This is the front member of a welded shelf that carries delivery boxes on a courier's back. Take the middle of its top front edge as datum.

Four 20 mm square tubes butt against its rear face, 20 mm behind the datum, at 152 and 238 mm to each side, with their tops level with it. It ends flush with the outer pair, at ±248. Two round uprights, 25 mm with a 1.2 mm wall, are welded to its front face at ±55. Lashing straps 25 mm wide pass round it at ±194.

As worn, the shelf rises to the rear at 28°. The worst load is the whole 490 N set down at its middle, while only the two inner tubes hold it. It lives outdoors, and water must stay out of its ends. We build 100 shelves a year, one rail in each.

A closed section suits a member that is pushed from above and from the front, and square tube gives flat faces to weld to. I saw 20 × 20 mm 6061 tube to 496 mm; nothing else needs cutting.

With 490 N in the middle of the 304 mm between the inner tubes, the bending is 490 × 304/4 = 37 N m. The section modulus is 534 mm³, which gives 70 MPa for a push square to a face. The weight acts 28° off square, so the corners see cos 28° + sin 28° = 1.35 times that, or 94 MPa. That is still under the 110 MPa or so at which 6061 softened by welding yields, and the peak lies clear of the welds.

A 1 mm wall would see 110 MPa at the middle, and 110 × 132/152 = 95 MPa some 20 mm out, where softening from the uprights' welds begins. That leaves softened metal little in hand. I take 1.2 mm for that, and because the uprights have that wall, and equal walls melt evenly under the torch. The rail is coated with the finished weldment, and stock plugs close its ends.

CAD program (build123d, mm):

```python
"""Front rail, drawn on end: z runs along it from one end, x to the rear and y up, with the section centred on the origin.

The middle of its top front edge is at (-10, 10, 248).
"""

from math import acos, sin, tan
from build123d import *

RAIL = 20
FRONT_WALL = 1.2
RAIL_CORNER = 0.8
CROSS_RAIL = 496
CUT = Mode.SUBTRACT


def outline(corners):
    """A polygon of (x, y) or (x, y, corner radius)."""
    points, ends = [Vector(c[:2]) for c in corners], []
    with BuildSketch() as sketch:
        with BuildLine():
            for k, (corner, p) in enumerate(zip(corners, points)):
                if len(corner) < 3:
                    ends.append((p, p))
                    continue
                a, b = (points[k - 1] - p).normalized(), (points[(k + 1) % len(points)] - p).normalized()
                half, r = acos(a.dot(b)) / 2, corner[2]
                ends.append((p + a * r / tan(half), p + b * r / tan(half)))
                ThreePointArc(ends[-1][0], p + (a + b).normalized() * (r / sin(half) - r), ends[-1][1])
            for k in range(len(ends)):
                Line(ends[k - 1][1], ends[k][0])
        make_face()
    return sketch.sketch


def patch(x0, x1, y0, y1, r=0):
    return outline([(x, y, r) if r else (x, y) for x, y in ((x0, y0), (x1, y0), (x1, y1), (x0, y1))])


def panel(length, width, r=0, at=(0, 0)):
    return patch(at[0] - length / 2, at[0] + length / 2, at[1] - width / 2, at[1] + width / 2, r)


def layer(sketch, z0, z1, mode=Mode.ADD, plane=Plane.XY):
    extrude(plane.offset(z0) * sketch, amount=z1 - z0, dir=plane.z_dir, mode=mode)


def flat_piece(sketch, thickness, *cutouts):
    with BuildPart() as piece:
        layer(sketch, 0, thickness)
        for cutout in cutouts:
            layer(cutout, 0, thickness, CUT)
    return piece.part


length = CROSS_RAIL
wall = FRONT_WALL

result = flat_piece(panel(RAIL, RAIL, RAIL_CORNER), length, panel(RAIL - 2 * wall, RAIL - 2 * wall))
```
